- One sheet of a brushless motor's stator; the finished stack is 60 mm long.
- Rotor inside: 30 mm across, four poles of 0.8 mWb, 3530 rpm.
- Tube outside: mild steel, 59 mm bore, 1.5 mm wall, the stack glued in.
- Winding: three phases of two coils; each coil side, 21 turns of 0.85 mm wire, has a slot to itself. Wires are fed in from the bore.
- Three M4 tie screws in insulating sleeves of 4.5 mm pass on radius 26, at 30, 150 and 270°.
- Enough sheets for 6,000 motors a year: 720,000.

Six coils have twelve sides, so there are 12 slots. The field alternates at only 118 Hz, for which 0.5 mm sheet of M400-50A is thin enough. At 720,000 a year a progressive die is the obvious tool.

- The bore is 31 mm, for a 0.5 mm air gap. The outside is 58.9 mm, which leaves room for glue.
- Teeth are 3.6 mm wide with parallel sides. Three share a pole: 0.8 mWb / (3 × 3.6 × 60 mm²) = 1.2 T on average.
- The slot mouth is 2 mm, so 0.85 mm wire drops in. The slots have round floors, which suit a bent liner.
- Behind the slots 6.1 mm of iron carries half a pole's flux at 1.1 T.
- The tie screws get notches 4.6 mm wide, placed behind teeth, where the iron is deepest. Even so, only about 2.8 mm remains between notch and slot. This is the sheet's magnetic bottleneck. Alone it would have to carry half a pole's flux at 0.4 mWb / (2.8 × 60 mm²) = 2.4 T, and the sheet saturates near 2 T. The tube's steel wall bridges each notch and takes a share: 0.4 mWb / ((2.8 + 1.5) × 60 mm²) = 1.55 T for the two together in a steady field. But the wall is solid, and at 118 Hz eddy currents let the flux only some 0.8 mm into it (at a relative permeability of 500). At full speed that makes about 0.4 mWb / ((2.8 + 0.8) × 60 mm²) = 1.85 T, still under saturation but with little to spare. What the eddy currents cost must be seen from a first motor's idle current at 3530 rpm. So the tube must stay steel; aluminium would not do.

The part in FreeCAD (millimetres):

```python
"""Lamination."""

import math
import FreeCAD as App
import Part
from FreeCAD import Vector

TUBE_BORE = 59
TIE_R, TIE_ANGLES = 26, (30, 150, 270)
SHEET_T = 0.5
STATOR_D, STATOR_BORE = TUBE_BORE - 0.1, 31
SLOTS, TOOTH_W, SLOT_MOUTH, TIP_R, SLOT_TOP, SLOT_FLOOR = 12, 3.6, 2, 16.4, 17, 23.3
TIE_NOTCH_W = 4.6


def polar(radius, angle):
    return radius * math.cos(math.radians(angle)), radius * math.sin(math.radians(angle))


def upright_edge(solid, x, y):
    """The edge of a sheet-thick solid that stands on (x, y)."""
    middle = Vector(x, y, SHEET_T / 2)
    return [e for e in solid.Edges if e.CenterOfMass.distanceToPoint(middle) < 1e-4][0]


def outline(corners):
    """A sheet-thick solid from (x, y, radius) corners."""
    points = [Vector(x, y, 0) for x, y, radius in corners]
    solid = Part.Face(Part.makePolygon(points + points[:1])).extrude(Vector(0, 0, SHEET_T))
    for x, y, radius in corners:
        solid = solid.makeFillet(radius, [upright_edge(solid, x, y)])
    return solid


SLOT_ANGLE = 360 / SLOTS
SLOT_CENTRE = (SLOT_FLOOR + TOOTH_W / 2) / (1 + math.sin(math.radians(SLOT_ANGLE / 2)))  # of the slot's round floor
SLOT_R = SLOT_FLOOR - SLOT_CENTRE


def slot_half_width(x):
    """Of a slot that lies along x, between teeth with parallel sides."""
    half = math.radians(SLOT_ANGLE / 2)
    return x * math.tan(half) - TOOTH_W / 2 / math.cos(half)


def slot_mouth():
    """One side's corners (x, y, radius), from the bore outward."""
    return [(STATOR_BORE / 2 - 0.8, SLOT_MOUTH / 2, 0.3), (TIP_R, SLOT_MOUTH / 2, 0.3), (SLOT_TOP, slot_half_width(SLOT_TOP), 0.3)]


def pear(mouth):
    """A pear-shaped slot, from the corners of one side of its mouth."""
    x, y = polar(SLOT_R, 90 + SLOT_ANGLE / 2)
    side = [Vector(*corner[:2], 0) for corner in mouth] + [Vector(SLOT_CENTRE + x, y, 0)]
    other = [Vector(p.x, -p.y, 0) for p in side]
    sides = Part.makePolygon(side[::-1] + other)
    floor = Part.Arc(other[-1], Vector(SLOT_FLOOR, 0, 0), side[-1]).toShape()
    solid = Part.Face(Part.Wire(sides.Edges + [floor])).extrude(Vector(0, 0, SHEET_T))
    for x, y, radius in mouth:
        solid = solid.makeFillet(radius, [upright_edge(solid, x, way * y) for way in (1, -1)])
    return solid


def tie_notch_corners():
    half, out = TIE_NOTCH_W / 2, STATOR_D / 2 + 0.8
    return [(TIE_R - half, -half, half - 0.05), (out, -half, 0.3), (out, half, 0.3), (TIE_R - half, half, half - 0.05)]


def turned(shape, angle):
    return shape.rotated(Vector(0, 0, 0), Vector(0, 0, 1), angle)


def stator(outside, bore):
    # the seams of the round faces lie in a notch and in a slot
    disc = turned(Part.makeCylinder(outside / 2, SHEET_T), TIE_ANGLES[0])
    hole = turned(Part.makeCylinder(bore / 2, SHEET_T), SLOT_ANGLE / 2)
    slot, notch = pear(slot_mouth()), outline(tie_notch_corners())
    slots = [turned(slot, (i + 0.5) * SLOT_ANGLE) for i in range(SLOTS)]
    notches = [turned(notch, angle) for angle in TIE_ANGLES]
    return disc.cut(hole).cut(slots + notches)


result = stator(STATOR_D, STATOR_BORE)
Part.show(result)
```
